On a belt-driven laser engraver every belt end comes out through a 7 x 3 mm slot in a 4 mm plate, turns up the plate's face with its teeth outward, and has to be held there against 28 N while still letting the owner pull it tight by its tail. Measured from the M5 screw that holds this piece, whose head is 11.8 mm across, the slot's centre is 6 mm above, the plate ends 13 mm above and is 14 mm wide there, and another screw head begins 10.7 mm below; the belt is 6 mm wide and 1.33 mm thick over its teeth. The yearly need is 18,000.

At 18,000 a year a small single mould pays, so this is a moulding in glass-filled nylon, 14 x 20 mm and 3 mm thick. It matches the plate's 14 mm width and ends level with its top edge.

A channel 6.4 mm wide takes the belt with 0.2 mm at each side. It is only 1 mm deep, so tightening the screw squeezes the 1.33 mm belt by a quarter. The channel begins 4.2 mm above the screw, just below the slot, and runs out at the top, where the tail can be gripped and pulled. The 7 mm below the screw rests on the plate as a heel.

The parting line is the seating face, and 2 degrees of draft on outline and channel let the piece leave the mould. Holding 28 N on this short grip has to be tested.

The model, in CadQuery:

```python
"""Belt clamp."""

import cadquery as cq

M5_CLEAR = 5.3
CLAMP_W, CLAMP_T, CLAMP_BELOW, CLAMP_ABOVE = 14, 3, 7, 13  # below and above its screw
CLAMP_CHANNEL = (6.4, 1, 4.2)  # width, depth, start above the screw: it squeezes the belt by a quarter
CLAMP_DRAFT = 2


def drafted_block(width, y0, y1, r, height):
    outline = cq.Sketch().rect(width, y1 - y0).vertices().fillet(r)
    return (
        cq.Workplane("XY", origin=(0, (y0 + y1) / 2, 0))
        .placeSketch(outline)
        .extrude(height, taper=CLAMP_DRAFT)
    )


def clamp_blank():
    return drafted_block(CLAMP_W, -CLAMP_BELOW, CLAMP_ABOVE, 1.5, CLAMP_T)


wide, deep, start = CLAMP_CHANNEL
channel = drafted_block(wide, start, CLAMP_ABOVE + 2, 0.5, deep)
screw_hole = cq.Workplane("XY").circle(M5_CLEAR / 2).extrude(CLAMP_T)
clamp = clamp_blank().cut(channel).cut(screw_hole)

result = clamp
```
